- Sets the size and the grip of a pair of locking pliers, turned by finger and thumb.
- Runs in a sleeve at the handle's tail, tapped M8 x 1.25 over 9 mm.
- Datum: the sleeve's outer end. The inner end of the part pushes on the rounded foot of a steel strut, which it must place anywhere from 10.4 to 32.9 mm inside the datum.
- Thrust: up to 4.8 kN along the axis while clamped. It must not creep.
- At the innermost setting there must still be at least 5 mm between the sleeve and whatever the fingers hold.
- The whole pliers may be 210 mm long when shut. That leaves 41 mm outside the datum with the foot 30.4 mm inside.
- Oily or gloved fingers, dust, damp.
- 200,000 a year, cheap.

Adding 32.9 mm of reach to the room for fingers gives a shank of 39 mm, which leaves 6.1 mm clear at the innermost setting. The M8 thread follows from the sleeve. Its lead angle is about 3°, so it holds itself under thrust, and 4,800 N on 36.6 mm² is 131 MPa.

The knob is 14 mm across and 6.5 mm long, so it ends 15.1 mm outside the sleeve at the given setting. A diamond knurl, 0.4 mm deep, gives grip to oily fingers, and the rims are chamfered.

For this number I cold head it from 23MnB4 wire. The knob takes more than three wire diameters of length, too much for one blow, so it gets two. Thread and knurl are rolled, with no chips and no waste. It is then hardened to 38 HRC, because the strut's foot bears hard on the tip, and nickel plated. The tip has a 0.8 mm chamfer to start it in the sleeve.

The model, in FreeCAD:

```python
"""Screw. Z = 0 is the knob's inner face, and the shank runs down to its tip at Z = -39.
With the foot 30.4 mm inside, the sleeve's outer end (the datum) lies at Z = -8.6."""

import math

import FreeCAD as App
import Part
from FreeCAD import Vector

THREAD = 8
SCREW_LENGTH = 39
SCREW_EDGE = 0.8
KNOB, KNOB_LENGTH = 14, 6.5
KNURL_COUNT, KNURL_ROWS, KNURL_DEPTH = 30, 6, 0.4


def turned(radius, angle, z):
    a = math.radians(angle)
    return Vector(radius * math.cos(a), radius * math.sin(a), z)


band = KNOB_LENGTH - 2 * SCREW_EDGE

# the diamond knurl
rows = [
    Part.makePolygon(
        [
            turned(
                KNOB / 2 - KNURL_DEPTH * ((k + row) % 2),
                k * 180 / KNURL_COUNT,
                SCREW_EDGE + band * row / KNURL_ROWS,
            )
            for k in range(2 * KNURL_COUNT + 1)
        ]
    )
    for row in range(KNURL_ROWS + 1)
]
knurl = Part.makeLoft(rows, True, True)

knob = Part.makeCylinder(KNOB / 2 - KNURL_DEPTH - 0.05, KNOB_LENGTH)
rims = [e for e in knob.Edges if isinstance(e.Curve, Part.Circle)]
knob = knob.makeChamfer(SCREW_EDGE - KNURL_DEPTH, rims)

thread = Part.makeCylinder(THREAD / 2, SCREW_LENGTH, Vector(0, 0, -SCREW_LENGTH))
tip = min(thread.Edges, key=lambda e: e.CenterOfMass.z)
thread = thread.makeChamfer(SCREW_EDGE, [tip])

result = knurl.fuse(knob).fuse(thread)
Part.show(result)
```
